- Role: holds the bearings of a spinning sugar head upright on its base plate. One per machine, 200 a year.
- Heights count from the plate's top. The plate is 5 thick with a 42.4 hole; a 1 mm drip tray lies on it.
- Four M5 screws come up through both at radius 29, on the axes.
- Shaft: 15 mm, 3,500 rpm, in two 6002 bearings (15 x 32 x 9) with a spacer sleeve, 19 across, between them.
- Loads: a hot 1 kg cup centred at height 105; belt pull of 120 N at most, preload included, at height -22.
- An induction coil, 98 across, sits on top at height 71 with two M4 screws at radius 30, at 45° and 225°.
- Beside it, radius 50 is free.
- The housing may reach 90 °C, and the outer rings mustn't creep round even then. Sugar water splashes it.

The two bearings need to be far apart and in line, and to stay tight when hot. I turn the housing from a 6061 slug and anodise it. Aluminium carries heat away from the upper bearing.

The body is 72 mm across, with a 42 mm spigot down through tray and plate. The lower bearing starts in that spigot, flush with the plate's underside and close to the belt. The bearing centres are then 67 mm apart, and the belt loads the lower one with 120 × (67 + 21.5) / 67 = 159 N at most.

Warmed by 70 °C, an aluminium seat grows more than a steel ring: 32 × 11.6 × 10⁻⁶ × 70 = 0.026 mm. I bore the seats 0.028 mm under size, which leaves 0.002 mm of grip at 90 °C. That is thin, and tolerances can use it up: a 6002's outer ring may be 0.011 mm under 32, and is then 0.009 mm loose at 90 °C. The press fit alone would therefore miss the need, so I also set both outer rings in a retaining compound rated for 150 °C. They are slipped into the housing while it is at 100 °C, so that the compound isn't scraped off: the seats are then 32 × 23.6 × 10⁻⁶ × 80 = 0.060 mm wider, which leaves a cold ring 0.032 mm of play. The housing stays at 100 °C until the compound has set, so that it fills the seats at their widest and is squeezed, not torn, at 90 °C. Over 8 mm of seat, even 1 N/mm² of bond holds a ring with π × 32 × 8 × 1 = 804 N, against the belt's 159 N. A worn bearing comes out only with heat. Creep is still to be tested hot.

Between the seats the bore narrows to 28 mm, which makes a shoulder for each bearing and clears the spacer. The M5 threads are 13 mm deep, as they are in soft metal.

CAD program (CadQuery, mm):

```python
"""Head housing."""

from math import radians, tan
import cadquery as cq

THIN = 1
PITCH = {2.5: 0.45, 3: 0.5, 4: 0.7, 5: 0.8, 6: 1, 8: 1.25, 12: 1.75}
HOT_FIT = 0.028  # interference of the outer rings, which are also set in retaining compound
BEARINGS = {"688": (8, 16, 5), "6800": (10, 19, 5), "6801": (12, 21, 5), "6001": (12, 28, 8), "6002": (15, 32, 9)}
HEAD_PLATE_T = 5
HOUSING_D, HOUSING_H, HOUSING_PILOT, HOUSING_SCREW_R = 72, 70, 42, 29


def turned(*profile):
    """Revolves (radius, z) about Z."""
    return cq.Workplane("XZ").polyline(profile).close().revolve(360, (0, 0), (0, 1))


def tapped(places, size, depth):
    """Blind threads, drilled two pitches deeper, that end in the drill's point."""
    drill = (size - PITCH[size]) / 2
    bottom = depth + 2 * PITCH[size]
    hole = turned((0, 0), (size / 2, 0), (size / 2, -depth), (drill, -depth), (drill, -bottom),
                  (0, -bottom - drill / tan(radians(59)))).val()
    return places.eachpoint(lambda loc: hole.moved(loc), True)


_, outer, width = BEARINGS["6002"]
r, seat, pilot, low, top = HOUSING_D / 2, (outer - HOT_FIT) / 2, HOUSING_PILOT / 2, -HEAD_PLATE_T, THIN + HOUSING_H

underside = cq.Workplane(cq.Plane(origin=(0, 0, THIN), xDir=(1, 0, 0), normal=(0, 0, -1)))
HOUSING_SCREWS = underside.polarArray(HOUSING_SCREW_R, 0, 360, 4)
COIL_SCREWS = cq.Workplane("XY", origin=(0, 0, top)).polarArray(HOUSING_SCREW_R + 1, 45, 360, 2)

housing = (
    turned((seat + 0.5, low), (pilot - 0.5, low), (pilot, low + 0.5), (pilot, THIN), (r - 0.5, THIN), (r, THIN + 0.5), (r, top - 0.5), (r - 0.5, top), (seat + 0.5, top), (seat, top - 0.5),
           (seat, top - width), (seat - 2, top - width), (seat - 2, low + width), (seat, low + width), (seat, low + 0.5))
    .cut(tapped(HOUSING_SCREWS, 5, 13))
    .cut(tapped(COIL_SCREWS, 4, 10))
)

result = housing
```
